- Lifts one corner of a 28 g indoor drone; turns anticlockwise seen from above.
- Datum: top face of the motor's pod, on the shaft's axis.
- Shaft: 0.8 mm, plain steel, ends 3.6 mm above the pod.
- Thrust: about 12 g at 27,000 rpm, for a motor that gives 0.58 mN m there.
- The next rotors' axes are 50 mm away and carry the same diameter.
- From 19.5 mm radius outward the drone's body rises above the datum: by 0.5 mm at 20.5 mm radius, and by 2 mm at its crown, 27 mm out.
- It hits walls and fingers, so no sharp edges, and it must bend before it breaks. Users replace it by hand.
- 200,000 a year.

Polypropylene bends in a crash and springs back, and injection moulding repeats the blade's twist at this volume. Two blades reach 20.5 mm radius, which leaves 9 mm to the next disc.

The pitch is an even 27 mm a turn, with the slope held at 0.6 inside 7.2 mm radius. The chord grows to 5.95 mm at 14 mm radius. Blades are about 0.85 mm thick with 0.45 mm edges, blunt to the touch.

At 27,000 rpm one blade of 0.06 g, centred near 11.5 mm, pulls with 0.06 g x 11.5 mm x (2,830 rad/s)² = 5.5 N. Over about 2.2 mm² at the root that is 2.5 MPa, small for polypropylene.

The hub is 3.5 mm across. Its 0.75 mm bore, 3.1 mm deep with its lead-in, grips the shaft by interference, so it presses on without a screw. Seated, it stays 0.5 mm above the pod.

Without a mark, a user could take the clockwise mirror image on the next rotors for this propeller; it fits the same shaft and would push this corner down. So both blades carry a raised A on top, 2 mm tall and 0.2 mm high, at 12 mm radius; one on each keeps the balance. The propeller diagonally opposite has the same letter, so a lost one can be matched. The clockwise propeller's designer is asked for a B of the same size in the same place, since a plain mirror image would still read A.

The part in build123d (millimetres):

```python
"""Propeller CCW. Two cambered blades of even pitch; the origin is the hub's underside."""

import math
from build123d import *

WALL = 0.9
SHAFT_D = 0.8
SHAFT_OUT = 4.5
HUB_D, SPINNER_D = 3.5, 1.4
HUB_H, HUB_GAP, HUB_GRIP = 4.6, 0.5, 0.05
BLADE_Z, BLADE_PITCH, BLADE_STEEPEST, BLADE_CAMBER = 2.2, 27, 0.6, 0.18
BLADE_T, BLADE_EDGE = 0.85, 0.45
BLADE_BACK = ((0.12, 0.7), (0.42, 1), (0.85, 0.6))  # share of the chord from the leading edge, share of the arch
BLADE = (  # radius, leading edge, trailing edge
    (0.6, 1.1, -1.4), (2, 1.2, -1.7), (4, 1.5, -2.2), (6, 1.9, -2.6), (8, 2.2, -2.9), (10, 2.5, -3.1), (12, 2.7, -3.2), (14, 2.8, -3.15),
    (16, 2.7, -2.95), (18, 2.3, -2.5), (19, 1.9, -2.05), (19.8, 1.35, -1.45), (20.3, 0.8, -0.85), (20.5, 0.35, -0.35))
MARK_X, MARK_H = 12, 0.2  # raised A on each blade; the clockwise propeller needs a B


def turned(points, arc=360):
    """A solid of revolution about z from (radius, z) corners; a sector lies evenly about +x."""
    with BuildPart() as solid:
        with BuildSketch(Plane.XZ.rotated((0, 0, -arc / 2))):
            Polygon(*points, align=None)
        revolve(axis=Axis.Z, revolution_arc=arc)
    return solid.part


def blade_slope(radius):
    return min(BLADE_PITCH / (2 * math.pi * radius), BLADE_STEEPEST)


with BuildPart() as blade:
    for radius, lead, trail in BLADE:
        slope = blade_slope(radius)
        share_of_full = min(1, (lead - trail) / 3)
        arch, camber = (BLADE_T - BLADE_EDGE) * math.hypot(1, slope) * share_of_full, BLADE_CAMBER * share_of_full
        stations = [(lead + share * (trail - lead), height) for share, height in ((0, 0), *BLADE_BACK, (1, 0))]
        back = [(y, BLADE_Z + slope * y + BLADE_EDGE / 2 + height * (arch + camber)) for y, height in stations]
        face = [(y, BLADE_Z + slope * y - BLADE_EDGE / 2 + height * camber) for y, height in stations]
        with BuildSketch(Plane.YZ.offset(radius)):
            with BuildLine():
                Spline(*back)
                Line(back[-1], face[-1])
                Spline(*reversed(face))
                Line(face[0], back[0])
            make_face()
    loft()
with BuildPart() as mark:  # the letter's top follows the blade's back
    with BuildSketch():
        with Locations((MARK_X, 0)):
            Polygon((-0.9, -1), (0.9, -1), (0.2, 1), (-0.2, 1), align=None)
            Polygon((-0.5, -1), (0.5, -1), (0, 0.4), align=None, mode=Mode.SUBTRACT)
        with Locations((MARK_X, -0.4)):
            Rectangle(0.9, 0.35)
    extrude(amount=HUB_H)
    add(Pos(0, 0, MARK_H) * blade.part, mode=Mode.INTERSECT)
with BuildPart() as propeller:
    with BuildSketch(Plane.XZ):
        with BuildLine():
            nose = (SPINNER_D / 2, HUB_H - 0.3)
            Polyline(nose, (SPINNER_D / 2 - 0.1, HUB_H), (0, HUB_H), (0, 0), (HUB_D / 2, 0), (HUB_D / 2, HUB_H - 1.1))
            TangentArc((HUB_D / 2, HUB_H - 1.1), (HUB_D / 2 - 0.8, nose[1]), tangent=(0, 1))
            Line((HUB_D / 2 - 0.8, nose[1]), nose)
        make_face()
    revolve(axis=Axis.Z)
    with PolarLocations(0, 2):
        add(blade.part)
        add(mark.part)
    bore, depth = (SHAFT_D - HUB_GRIP) / 2, SHAFT_OUT - WALL - HUB_GAP
    add(turned([(0, 0), (bore + 0.25, 0), (bore, 0.3), (bore, depth), (0, depth)]), mode=Mode.SUBTRACT)

result = propeller.part
```
